When an indoor robot runs its nose into a chair rung, this part passes the push to the frame, 80 N rearward at driving speed. In mm from the floor under the robot's middle, x forward and y left, the frame's underside at z 68 offers M4 fixings at (132, 58) and (159.5, 58), and the nose's lip has its upper face at z 25 and an M4 screw coming up at (156, 82). Between them a turning shaft, 13 mm thick and already fitted, crosses at x 145.5, z 50; its bearings leave y 44 to 72 free, the outer housing hangs down to z 33 above the lip screw, and the nose's skin stands at x 177.5. The yearly need is 120.

The push runs fore and aft, so the sheet should stand in that direction. A Z of 2 mm steel does it: a head under the frame, an upright web at y 69 to 71, and a foot outward to the lip, low enough to pass under the bearing housing. It is laser cut, folded and zinc plated.

The web has to get round a shaft that is already there. Its cut-out is open to the rear, so the bracket slides on from the front, and leaves 3 mm before the shaft, 2 mm above and nearly 7 mm below.

In front of the cut-out 20 mm of web remain. At its top, 33.5 mm above the lip, 80 N gives 2,680 N mm on a 20 x 2 section, or 20 MPa, and the foot's offset of 12 mm adds 36 MPa in twist. The slope below the cut-out is weaker, with 13.1 mm from the cut-out's lower corner to the toe. It takes the offset's 960 N mm at 45 degrees: 680 N mm bend the sheet across its 2 mm, 78 MPa, and as much twists it, 39 MPa. With 17 MPa from the push itself that comes to 117 MPa combined, under the 140 MPa that DC01 sheet bears at least before it yields. The foot has a hole for an M4 clinch nut, since no spanner reaches in there.

The model, in FreeCAD:

```python
"""Left nose bracket. A Z from the chassis down to the nose's lip. Its web stands fore and aft, round the shaft, and takes what the nose runs into."""

import math

import FreeCAD as App
import Part
from FreeCAD import Vector

UPPER_X = 1.5
SKIN = 1
LIP_Z = 24
NOSE_SCREW = (156, 82)
AXLE_X = 145.5
WHEEL_D = 100
AXLE_Z = WHEEL_D / 2
CLEAR = {2: 2.4, 3: 3.4, 4: 4.5, 5: 5.5}  # ISO 273 medium
CLINCH_HOLE = {3: 4.2, 4: 5.4, 5: 6.4, 6: 8.7}  # self-clinching nuts
BLOCK_HEIGHT = 18
PLATE = 2
BASE_Z = AXLE_Z + BLOCK_HEIGHT
COLUMN_X, COLUMN_Y = 158, 58
NOSE_BRACKET_X, NOSE_BRACKET_Y, NOSE_BRACKET_SCREW_X, NOSE_BRACKET_FOOT, SHAFT_ROOM = (124, 175), (48, 71), 132, 8, 9.5  # its head, from and to; the foot reaches so far round its nut


def fold_sheet(x0, x1, inner, web, outer, top, foot, thickness, radius):
    """A Z-shaped sheet along x. Its head's top, its web's outer side and its foot's top meet in sharp corners at (web, top) and (web, foot)."""
    def line(a, b):
        return Part.LineSegment(Vector(x0, *a), Vector(x0, *b)).toShape()

    def bend(axis, r, way):
        """A quarter circle, above and outside its axis, or below and inside it if way is -1."""
        y, z = axis
        r *= way
        s = r * math.sqrt(0.5)
        return Part.Arc(Vector(x0, y, z + r), Vector(x0, y + s, z + s), Vector(x0, y + r, z)).toShape()

    wide = radius + thickness
    head_y, head_z = web - wide, top - wide  # the upper bend's axis
    foot_y, foot_z = web + radius, foot + radius  # the lower bend's axis
    edges = [
        line((inner, top), (head_y, top)),
        bend((head_y, head_z), wide, 1),
        line((web, head_z), (web, foot_z)),
        bend((foot_y, foot_z), radius, -1),
        line((foot_y, foot), (outer, foot)),
        line((outer, foot), (outer, foot - thickness)),
        line((outer, foot - thickness), (foot_y, foot - thickness)),
        bend((foot_y, foot_z), wide, -1),
        line((web - thickness, foot_z), (web - thickness, head_z)),
        bend((head_y, head_z), radius, 1),
        line((head_y, top - thickness), (inner, top - thickness)),
        line((inner, top - thickness), (inner, top)),
    ]
    section = Part.Face(Part.Wire(edges))
    return section.extrude(Vector(x1 - x0, 0, 0))


def pierce(shape, z, spots, diameter, depth):
    """Round holes from a height down into the material below it."""
    return shape.cut([Part.makeCylinder(diameter / 2, depth, Vector(x, y, z - depth)) for x, y in spots])


(rear, front), (inner, web), z = NOSE_BRACKET_X, NOSE_BRACKET_Y, LIP_Z + SKIN + PLATE
heel, toe, outer = NOSE_SCREW[0] - NOSE_BRACKET_FOOT, NOSE_SCREW[0] + NOSE_BRACKET_FOOT, NOSE_SCREW[1] + NOSE_BRACKET_FOOT
throat, above, below = AXLE_X + SHAFT_ROOM, AXLE_Z + SHAFT_ROOM - 1, AXLE_Z - SHAFT_ROOM
outline = [(rear, BASE_Z), (front, BASE_Z), (front, z + 2 * PLATE + front - toe), (toe, z + 2 * PLATE), (toe, z - PLATE), (heel, z - PLATE), (heel, below - throat + heel), (throat, below), (throat, above), (rear, above)]
side = Part.Face(Part.makePolygon([Vector(x, inner, h) for x, h in outline + outline[:1]]))

bracket = fold_sheet(rear, front, inner, web, outer, BASE_Z, z, PLATE, PLATE)
bracket = bracket.common(side.extrude(Vector(0, outer - inner, 0)))
bracket = pierce(bracket, BASE_Z, [(NOSE_BRACKET_SCREW_X, COLUMN_Y), (UPPER_X + COLUMN_X, COLUMN_Y)], CLEAR[4], PLATE)
bracket = pierce(bracket, z, [NOSE_SCREW], CLINCH_HOLE[4], PLATE)

result = bracket.removeSplitter()
Part.show(result)
```
